Beside each track of a small robot, an outer plate must stand 116 mm from the inner one, and this part ties the two together; the inner plate is drilled for M8 screws and the outer one for M6. Some of them pass through a grease-filled chain case by a 15 mm hole, where a VA-14 lip ring, made for shafts of 13.5 to 15.5 mm, must seal on them. When the robot rocks back on its rear wheels, each may take 170 N sideways at its outer end, in mud and spray; 320 are needed a year.

The lip ring and the 15 mm hole leave a diameter between 13.5 and 15 mm. I take 14 mm, a stock bar size, which leaves 0.5 mm all round in the hole. The bar's own surface serves for the seal, so the lathe only faces the ends to 116 mm, chamfers them by 0.5 mm and taps them.

Aluminium 6061-T6 is strong enough. Taken as a cantilever, with no help from the outer plate, the part carries 170 × 116 = 20 N m at its foot. Round the M8 thread the section modulus is 241 mm³, so the stress is 82 MPa, about a third of yield.

The threads are M8 at the inner end and M6 at the outer, each 16 mm deep. One plain shape then serves every place, inside the chain case or not.

The model, in build123d:

```python
"""Spacer."""

from build123d import *

COARSE = {3: 0.5, 4: 0.7, 5: 0.8, 6: 1, 8: 1.25, 10: 1.5}
HULL_Y = 165
TRACK_Y = 245
TRACK_W = 80
INNER_T = 8
PLATE_Y = TRACK_Y + TRACK_W / 2 + 4
INNER_Y = HULL_Y + INNER_T
SPAN = PLATE_Y - INNER_Y
SPACER_D = 14
UP, DOWN = (0, 0, 1), (0, 0, -1)


def half_section(*corners):
    """Half the section of a round piece about Z, from corners (diameter, z) or (diameter, z, chamfer)."""
    spots, points = [Vector(c[0] / 2, c[1]) for c in corners], []
    for k, (spot, given) in enumerate(zip(spots, corners)):
        beside = (spots[k - 1], spots[(k + 1) % len(spots)])
        points += [spot + (other - spot).normalized() * given[2] for other in beside] if len(given) > 2 else [spot]
    return outline([(p.X, p.Y) for p in points], Plane.XZ)


def outline(points, plane=Plane.XY):
    """A polygon; a corner (x, y, radius) is rounded."""
    flat = [p[:2] for p in points]
    clockwise = sum(a[0] * b[1] - a[1] * b[0] for a, b in zip(flat, flat[1:] + flat[:1])) < 0
    with BuildSketch(plane) as sketch:
        Polygon(*(flat[::-1] if clockwise else flat), align=None)
        for x, y, radius in (p for p in points if len(p) > 2):
            fillet(sketch.vertices().sort_by_distance((x, y, 0))[0], radius)
    return sketch.sketch


def tapped(at, along, d, length, pitch=None):
    pitch = pitch or COARSE[d]
    return {"at": at, "along": along, "d": round(d - pitch + 0.01, 1), "depth": length + 2.5 * pitch, "tap": d, "tap_depth": length, "pitch": pitch}


def end_taps(length, first, second, deep=16, start=0):
    return [tapped((0, 0, start), UP, first, deep), tapped((0, 0, start + length), DOWN, second, deep)]


def drill(holes):
    """Cuts the holes in the piece that is being built."""
    for hole in holes:
        d, start, depth = hole["d"], -0.02, hole["depth"]
        entry = [(d, start)]
        if "ream" in hole:
            entry = [(hole["ream"], start), (hole["ream"], depth - 0.5), (d, depth - 0.5)]
        if "tap" in hole:
            entry = [(hole["tap"], start), (hole["tap"], hole["tap_depth"]), (d, hole["tap_depth"])]
        if "countersink" in hole:
            entry = [(hole["countersink"] - 2 * start, start), (d, (hole["countersink"] - d) / 2)]
        plane = Plane(hole["at"], z_dir=hole["along"])
        section = half_section((0, start), *entry, (d, depth), (0, depth + 0.3 * d))
        revolve(section.moved(plane.location), Axis(hole["at"], hole["along"]), mode=Mode.SUBTRACT)


def rod_section(diameter, z0, z1):
    return half_section((0, z0), (diameter, z0, 0.5), (diameter, z1, 0.5), (0, z1))


POST_HOLES = end_taps(SPAN, 8, 6)

with BuildPart() as spacer:
    revolve(rod_section(SPACER_D, 0, SPAN), Axis.Z)
    drill(POST_HOLES)

result = spacer.part
```
